A mains cable enters a window opener here, and a tug on it must not reach the terminals.

- The cable is round, 7.5 mm across its sheath, and must withstand a pull of 60 N.
- It lies in a saddle between two posts, 7 mm across and 18.5 mm apart. Take the posts' tops as zero height: the saddle's lowest point is at −2.2 mm. The saddle is a rib, 2.4 mm wide along the cable.
- The posts accept 2.9 mm tapping screws, 9.5 mm long, driven from above.
- The sheath should be squeezed by about 1 mm in all.
- Live cores run close by, so the material must be V-0.
- Indoors, dry. One is needed in each opener, 10,000 a year.

The clamp is a small bridge with a foot on each post. When the feet touch, the squeeze is set by the shape and not by the fitter's hand.

The arch has the cable's own radius, 3.75 mm, and its crown lies 4.2 mm above the posts. With the saddle at −2.2 mm that leaves 6.4 mm for a 7.5 mm sheath, a squeeze of 1.1 mm. The bridge is 7 mm wide along the cable at its feet and 6.85 mm under the crown, which spreads the grip on top; below, the saddle's rib takes the same force on 2.4 mm, a third of that width.

The arch is 2.8 mm thick and the feet 3 mm, with 3.2 mm holes for the screws. The squeezed sheath keeps bending the arch for years, so it is moulded in glass-filled PA6, which creeps less than the plain grade; the V0 grade suits the live cores. It parts under the feet, and a rib on the core forms the arch without a slide. Upright, the sides, the feet's ends and the holes would drag in the mould, so they have 1° of draft, narrowing upward from the feet: that takes 0.12 mm off each side at the crown. The holes start at 3.31 mm underneath, which leaves them 3.2 mm at their narrow end, under the screws' heads. Grip at 60 N is still to be tested.

CAD program (build123d, mm):

```python
"""Cable clamp. A bridge over the cable, which lies along x; its feet stand on z = 0."""

from build123d import *

HEIGHT = 50
CABLE_Z = HEIGHT / 2
CABLE_D = 7.5
DRAFT = 1  # mouldings
CLAMP_X, CLAMP_SCREWS, CLAMP_Z, CLAMP_BITE = 629, 18.5, 24, 0.55  # saddle and bridge each bite into the sheath


def outline(corners):
    """A face through corners (x, y) or (x, y, radius), anticlockwise."""
    with BuildSketch() as sketch:
        Polygon(*[corner[:2] for corner in corners], align=None)
        for x, y, *radius in corners:
            if radius:
                fillet(sketch.vertices().sort_by_distance((x, y, 0))[0], radius[0])
    return sketch.sketch


def patch(x0, x1, y0, y1, radius=0):
    """A rectangle by its edges."""
    (x0, x1), (y0, y1), round_off = sorted((x0, x1)), sorted((y0, y1)), (radius,) if radius else ()
    return outline([(x0, y0, *round_off), (x1, y0, *round_off), (x1, y1, *round_off), (x0, y1, *round_off)])


def discs(places, d):
    with BuildSketch() as sketch:
        with Locations(*places):
            Circle(d / 2)
    return sketch.sketch


def raised(sketch, z0, z1, taper=0):
    """The sketch drawn from z0 to z1, up or down, narrowing by the taper."""
    start = Plane(origin=(0, 0, z0), z_dir=(0, 0, z1 - z0))
    prisms = []
    for face in sketch.faces():
        with BuildPart() as feature:
            extrude(Pos(0, 0, z0) * face, abs(z1 - z0), dir=start.z_dir)
            if taper:
                draft([side for side in feature.faces() if abs(side.normal_at().Z) < 0.5], start, taper)
        prisms.append(feature.part.solid())
    return Part(prisms)


CLAMP_HOLES = [(CLAMP_X, way * CLAMP_SCREWS / 2) for way in (-1, 1)]
CLAMP_T, CLAMP_ARCH, CLAMP_WIDE, CLAMP_LONG = 3, 2.8, 7, CLAMP_SCREWS + 7.4

cable_z = CABLE_Z - CLAMP_BITE - CLAMP_Z
with BuildPart() as clamp:
    with BuildSketch(Plane.YZ):
        with Locations((0, cable_z)):
            Circle(CABLE_D / 2 + CLAMP_ARCH)
            Circle(CABLE_D / 2, mode=Mode.SUBTRACT)
        Rectangle(CABLE_D, cable_z, align=(Align.CENTER, Align.MIN), mode=Mode.SUBTRACT)
        Rectangle(30, 30, align=(Align.CENTER, Align.MAX), mode=Mode.SUBTRACT)
    extrude(amount=CLAMP_WIDE / 2, both=True)
    for way in (-1, 1):
        add(raised(patch(-CLAMP_WIDE / 2, CLAMP_WIDE / 2, way * (CABLE_D / 2 + 0.5), way * CLAMP_LONG / 2), 0, CLAMP_T))
    # The sides and the feet's ends narrow upward, and so do the holes, to 3.2 under the screws' heads
    add(raised(patch(-CLAMP_WIDE / 2, CLAMP_WIDE / 2, -CLAMP_LONG / 2, CLAMP_LONG / 2), 0, CABLE_D + CLAMP_ARCH, DRAFT), mode=Mode.INTERSECT)
    add(raised(discs([(0, y) for _, y in CLAMP_HOLES], 3.31), 0, CLAMP_T, DRAFT), mode=Mode.SUBTRACT)

result = clamp.part
```
